- Journal for an idler gear in the greased final drive of a heavy load mover; the sleeve itself stands still.
- It fills the space between two steel walls, 52 mm apart. Zero is the inner wall's face.
- A 19.96 mm pin runs through it, and the pin's M12 screw pulls both walls onto its ends.
- The gear is 47 mm wide, with a 25 mm bush 40 mm long; the bush lies from 8 to 48. The tooth roots are at 43.5 mm diameter.
- The gear needs about 0.5 mm of play on each side.
- Radial load through the bush: up to 33 kN, at about 30 rpm.
- Yearly need: 600.

Taken as a simple beam between the walls, the sleeve sees 262 N m at 33 kN. With a 24.96 mm journal and a 20 mm bore its section modulus is 897 mm³, so it bends at about 290 MPa even without help from the pin. Clamping comes on top: each 10 kN adds 57 MPa over 175 mm². I therefore use 42CrMo4 hardened to 42 HRC, which yields at about 1,150 MPa and also gives the bush a hard track.

A collar, 42 mm across and 4 mm thick, stands on the inner wall. It spreads the clamping, stays below the tooth roots and leaves 48 mm for the 47 mm gear. The corner between collar and journal has a 1 mm radius, since a sharp one would concentrate the bending.

The plain end has a chamfer of only 0.3 mm, because its ring is narrow and needs its full width against the wall. The sleeve is turned, hardened, then ground on journal and bore.

The part in CadQuery (millimetres):

```python
"""Idler sleeve. The idler's journal, clamped between the two walls"""

import cadquery as cq

LEAD_IN = 0.5  # chamfer on the bore at the collar's end, where the pin enters
GEAR_FACE = 50  # width of the gears that mesh with the idler, which is narrower
GEAR_PLAY = 1  # from those gears to each wall
IDLER_BUSH = (25, 28, 40)  # bore, outside, length
IDLER_COLLAR = (42, 4)
SLEEVE_FILLET = 1  # at the collar
SLEEVE_LEAD_IN = 0.3  # on the journal's plain end, so that a wide ring bears on the outer wall
IDLER_PIN_D = 20
SLIDING_PLAY = 0.04  # off pins, journals and spigots
CASE_W = GEAR_FACE + 2 * GEAR_PLAY

SLEEVE_D = IDLER_BUSH[0] - SLIDING_PLAY

sleeve = (
    cq.Workplane("XY")
    .circle(IDLER_COLLAR[0] / 2)
    .extrude(IDLER_COLLAR[1])
    .faces(">Z")
    .workplane()
    .circle(SLEEVE_D / 2)
    .extrude(CASE_W - IDLER_COLLAR[1])
)
sleeve = sleeve.edges(cq.selectors.RadiusNthSelector(0)).edges("<Z").fillet(SLEEVE_FILLET)
sleeve = sleeve.faces(">Z").edges().chamfer(SLEEVE_LEAD_IN)
sleeve = sleeve.faces(">Z").workplane().hole(IDLER_PIN_D)
sleeve = sleeve.faces("<Z").edges(cq.selectors.RadiusNthSelector(0)).chamfer(LEAD_IN)

result = sleeve
```
